- Holds the fixed magnets that centre the inlet end of a vacuum pump's rotor, and the safety bearing that catches the rotor under shock.
- Distances run toward the rotor from the mouth of the support's bore:
  - support: bore 13 H7, 5 mm deep, then an M8 × 0.75 thread 8 mm long, with a 4 mm lock nut on its far face
  - five magnet rings, 13 × 7 × 3 mm, from 4 to 19 mm; they push each other apart lengthwise
  - safety bearing 4 × 9 × 4 mm, from 27 to 31 mm; inner ring 5.6 mm outside, outer ring 6.1 mm inside
- The rotor's bore is at least 14 mm as far as 27 mm, then 9.4 mm to its floor at 33 mm.
- At assembly, magnets and bearing shift together 0.15 mm toward the rotor, set from the far side.
- Loads: 30 N lengthwise, 18 N sideways at the magnets.
- 1e-7 mbar, bake-out at 80 °C.
- 600 a year.

Everything on the rotor side goes on from the tip, so the diameters rise in steps: 4.006 mm for the bearing, M6, 6.94 mm for the magnets, then a 12.97 mm shoulder. The part is turned from 303, which cuts freely and barely disturbs the magnets' field.

- The magnet seat is 14.5 mm long under 15 mm of rings, so an M6 nut clamps the rings before it reaches the seat's end.
- The shoulder behind the bearing is chamfered to 5 mm at its face. It touches only the inner ring.
- The 12.97 mm pilot centres the part in the support. It ends 1 mm short of the bore's floor, which leaves travel for setting.
- On the M8 × 0.75 thread, 0.15 mm is 0.15 / 0.75 × 360 = 72°. A slot 1.5 mm wide and 2 mm deep takes the screwdriver, and holds the setting while the lock nut is tightened.
- If the whole sideways moment reached the 7 mm thread relief, it would bend it with 18 × 16.7 / 33.7 = 9 MPa.

The model, in OpenSCAD:

```openscad
// Magnet carrier, from its tip: z runs away from the rotor.
// The mouth of the support's bore is at z = 31, before the 0.15 mm shift.

$fn = 96;

HALF = 75;
SPIDER_STOP_X = 227.5;
SLIP = 0.06;
PILOT = 0.03;
M6_D = 6;
HEAD_X = 221;
RINGS = 5;
RING_L = 3;
FIXED_RING = [13, 7];
RINGS_X = HEAD_X - (RINGS + 1) * RING_L;
SAFETY_X = 191;
SAFETY_W = 4;
SAFETY_SEAT = 4.006;
SPIDER_L = 16;
FOOT_L = 8.5;
SPIDER_X = SPIDER_STOP_X - FOOT_L;
DISH = 3;
PILOT_L = 5;
CARRIER_THREAD = 8;
SEAT_Z = RINGS_X + 0.5 - SAFETY_X;
STOP_Z = HEAD_X - RING_L - SAFETY_X;
PILOT_Z = SPIDER_X + DISH + PILOT_L - 1 - SAFETY_X;
CARRIER_L = SPIDER_X + SPIDER_L + 4.5 - SAFETY_X;
SLOT_W = 1.5;
SLOT_DEEP = 2;

// [diameter, z, chamfer]
CARRIER_OUT = [
    [SAFETY_SEAT, 0, 0.3],
    [SAFETY_SEAT, SAFETY_W],
    [M6_D, SAFETY_W, 0.5],
    [M6_D, SEAT_Z],
    [FIXED_RING[1] - SLIP, SEAT_Z],
    [FIXED_RING[1] - SLIP, STOP_Z],
    [FIXED_RING[0] - PILOT, STOP_Z],
    [FIXED_RING[0] - PILOT, PILOT_Z, 0.4],
    [CARRIER_THREAD, PILOT_Z],
    [CARRIER_THREAD, CARRIER_L, 0.5]
];
CARRIER_RELIEFS = [[4.6, SEAT_Z - 1.6, SEAT_Z], [7, PILOT_Z, PILOT_Z + 1.2]];

// An outline as [radius, z] points, with its chamfers cut.
function corners(outline) =
    let (n = len(outline))
    [for (k = [0 : n - 1])
        let (p = outline[k])
        each len(p) < 3
            ? [[p[0] / 2, p[1]]]
            : [for (q = [outline[(k + n - 1) % n], outline[(k + 1) % n]])
                let (share = p[2] / norm([(q[0] - p[0]) / 2, q[1] - p[1]]))
                [(p[0] + (q[0] - p[0]) * share) / 2, p[1] + (q[1] - p[1]) * share]]];

// A body of revolution; grooves on its outside are [root diameter, from, to].
module turned(outside, grooves = []) {
    axis = [[0, outside[len(outside) - 1][1]], [0, outside[0][1]]];
    rotate_extrude()
        difference() {
            polygon(corners(concat(outside, axis)));
            for (g = grooves)
                translate([g[0] / 2, g[1]])
                    square([HALF, g[2] - g[1]]);
        }
}

difference() {
    turned(CARRIER_OUT, grooves = CARRIER_RELIEFS);
    // a screwdriver sets the magnets' offset here
    translate([0, 0, CARRIER_L])
        cube([2 * CARRIER_THREAD, SLOT_W, 2 * SLOT_DEEP], center = true);
}
```
